- Job: one of two blades on a drone rotor that turns anticlockwise, seen from above.
- Pivot: each blade swings freely on a screw shoulder 2.9 mm across and 4.4 mm long, between the motor's top face and a 5.4 mm screw head. The pivot is 5.8 mm from the rotor's axis and parallel to it; the partner's pivot is opposite, 11.6 mm away.
- Stowing: both blades must swing at least 90° from straight out, to lie side by side.
- Lift: 0.3 N a blade at 5,000 rpm in hover, 0.6 N at 7,000 rpm at full throttle. The motor gives the rotor 13 mN·m at most.
- Room: the tip must stay within 95 mm of the rotor's axis, because of the neighbouring rotors.
- Strikes on grass and twigs are normal. Dry weather.
- Quantity: 240,000 a year, at low cost.

Strikes decide the material: PA6 bends where a stiffer plastic would snap, and injection moulding gives the twisted shape in one shot.

The eye is 7 mm across with a 3.1 mm bore. At 4.2 mm high it keeps 0.2 mm of end play on the shoulder, so the blade swings freely. With a mass of about 1.2 g centred some 37 mm from the axis, it pulls about 24 N at 7,000 rpm. The eye's two sides offer 2 x 1.95 x 4.2 = 16 mm², so the stress is below 2 MPa.

The tip reaches 86.3 mm from the rotor's axis. The chord is widest, near 20 mm, in the inner third and narrows to about 8 mm at the tip. Pitch falls from 16° near the root to 8° at the tip, as the outer blade moves faster. Thickness drops from 2 mm at the root to 0.7 mm, which keeps mass away from the tip. The blade also rises about 4 mm toward the tip.

The part in CadQuery (millimetres):

```python
"""Blade A."""

import math
import cadquery as cq

BLADE_EYE_D = 7
BLADE_EYE_H = 4.2
BLADE_BORE = 3.1
BLADE_EDGE = 0.6
BLADE = (  # distance from the pivot, leading edge, trailing edge, height, pitch, thickness
    (1.8, 2.5, -2.5, 2.9, 3, 2), (5, 3.2, -6.4, 3.3, 11, 1.6), (9, 4.3, -10.8, 3.8, 15, 1.3), (14, 5.6, -12.9, 4.2, 16, 1.1), (21, 6.9, -12.7, 4.6, 15.5, 1.0),
    (30, 7.6, -11.6, 5, 14.5, 0.9), (42, 7.6, -10, 5.5, 13, 0.8), (55, 6.9, -8.2, 6, 11, 0.75), (68, 5.5, -6.3, 6.5, 9, 0.7), (80.5, 3.5, -4.7, 7, 8, 0.7))
CAMBER = 0.03
TIP_CUT = 1


def tan(degrees):
    return math.tan(math.radians(degrees))


def blade_rows(count=25):
    """The blade's rows at even steps, on a smooth curve through the given ones."""
    stations = [row[0] for row in BLADE]
    curves = [cq.Edge.makeSpline([cq.Vector(row[0], row[k], 0) for row in BLADE], parameters=stations) for k in range(1, 6)]
    first, last = stations[0], stations[-1]
    return [(x, *(c.positionAt(x, mode="parameter").y for c in curves)) for x in (first + (last - first) * k / (count - 1) for k in range(count))]


def blade_section(row):
    """Trailing edge, crest and leading edge on a section's camber line."""
    x, lead, trail, z, pitch, _ = row
    middle = (lead + trail) / 2
    return [cq.Vector(x, t, z + t * tan(pitch) + CAMBER * (lead - trail) * (t == middle)) for t in (trail, middle, lead)]


def make_blade_a():
    """Turns anticlockwise, seen from above."""
    sections = []
    for row in blade_rows():
        edge = max(BLADE_EDGE, row[5] - 0.7)
        upper, lower = ([p + cq.Vector(0, 0, side * t / 2) for p, t in zip(blade_section(row), (edge, row[5], edge))] for side in (1, -1))
        sections.append(cq.Wire.assembleEdges([
            cq.Edge.makeThreePointArc(*upper),
            cq.Edge.makeLine(upper[2], lower[2]),
            cq.Edge.makeThreePointArc(*lower[::-1]),
            cq.Edge.makeLine(lower[0], upper[0]),
        ]))
    blade = cq.Workplane(obj=cq.Solid.makeLoft(sections, False))

    tip, lead, trail = BLADE[-1][:3]
    for edge, side in ((lead, 1), (trail, -1)):  # the tip's corners are clipped
        corner = (
            cq.Workplane("XY")
            .polyline([(tip + 1, edge - side * (TIP_CUT + 1)), (tip + 1, edge + side * 2), (tip - TIP_CUT - 2, edge + side * 2)])
            .close()
            .extrude(2 * BLADE[-1][3])
        )
        blade = blade.cut(corner)

    r, waist_z = BLADE_EYE_D / 2, BLADE[0][3]
    eye = (
        cq.Workplane("XZ")
        .polyline([(0, 0), (r - 0.15, 0), (r, waist_z), (r - 0.05, BLADE_EYE_H), (0, BLADE_EYE_H)])
        .close()
        .revolve(360, (0, 0, 0), (0, 1, 0))
    )
    bore = cq.Workplane("XY", origin=(0, 0, -1)).circle(BLADE_BORE / 2).extrude(BLADE_EYE_H + 2)
    return blade.union(eye).cut(bore)


result = make_blade_a()
```
